A pool vacuum's filter sock is a bag of 0.5 mm cloth whose open hem is pulled over a rigid cuff, and this part must trap the hem there for good; 50,000 are needed a year. Measured upward from the cuff's shoulder, the cuff is 58.4 mm across and 16 mm high, narrowing above its bead by 0.6° a side to 58.1 mm at the top, with a snap bead 59.7 mm across whose flat underside lies at 3 mm, the hem's edge at 6 mm, and two rows of 0.25 mm barbs at 8 and 11.5 mm. Water at 5 kPa inside the sock pulls the cloth off with about 13 N, in chlorinated water up to 40 °C and in sunlight.

The ring has to snap once and then squeeze cloth all round. I mould it in UV-stabilised polypropylene, which stretches over the bead and also strips off its own core.

An inward hook, 58.6 mm across, catches 0.55 mm under the bead. Passing it stretches the hook by 0.55 / 29.3 = 1.9%. A cone at the foot starts at 59.9 mm, just wider than the bead, so the ring centres itself before it has to stretch.

From the hem's edge upward the bore tapers from 59.2 to 59.0 mm. It follows the cuff's draft and squeezes the 0.5 mm cloth by about 0.09 mm all the way up. At the barbs only about 0.16 mm is left, so they bite, and the 13 N does not rest on friction alone.

The outside is 64 mm across, which leaves about 2.4 mm of wall over the cloth for hoop stiffness. The ring is 17.9 mm high and covers the cuff's top edge by 2 mm.

The model, in OpenSCAD:

```openscad
// Sock ring. Snaps under the cuff's bead and squeezes the hem. Z runs up the cuff's axis, and the cuff's shoulder lies at z = 135 (RING_TOP).

$fn = 192;

DRAFT = 0.6;
RING_TOP = 135;
CUFF_R = 29.2;
CUFF_TOP = 151;
BEAD_Z = 138;
BEAD = 0.65;
CLAMP_R = 32;
CLAMP_TOP = 153;
CLOTH = 0.5;
HEM_Z = 141;

grip = CUFF_R + CLOTH - 0.22;
foot = RING_TOP + 0.1;
rounding = 0.8;

function draft(height) = abs(height) * tan(DRAFT);

// The rounded top corner, from the drafted outer wall to the flat top.
function top_corner(r, steps = 16) =
    let (z = CLAMP_TOP - r,
         x = CLAMP_R - draft(z - foot) - r / cos(DRAFT))
    [for (i = [0 : steps])
        let (a = DRAFT + (90 - DRAFT) * i / steps)
        [x + r * cos(a), z + r * sin(a)]];

module ring() {
    rotate_extrude()
        polygon(concat(
            [[CUFF_R + BEAD + 0.1, foot],
             [CLAMP_R, foot]],
            top_corner(rounding),
            [[grip + 0.3, CLAMP_TOP],
             [grip, CUFF_TOP - 1],
             [grip + 0.1, HEM_Z],
             [CUFF_R + BEAD + 0.2, BEAD_Z - 0.1],
             [CUFF_R + 0.1, BEAD_Z - 0.1],
             [CUFF_R + 0.15, BEAD_Z - 0.8]]
        ));
}

ring();
```
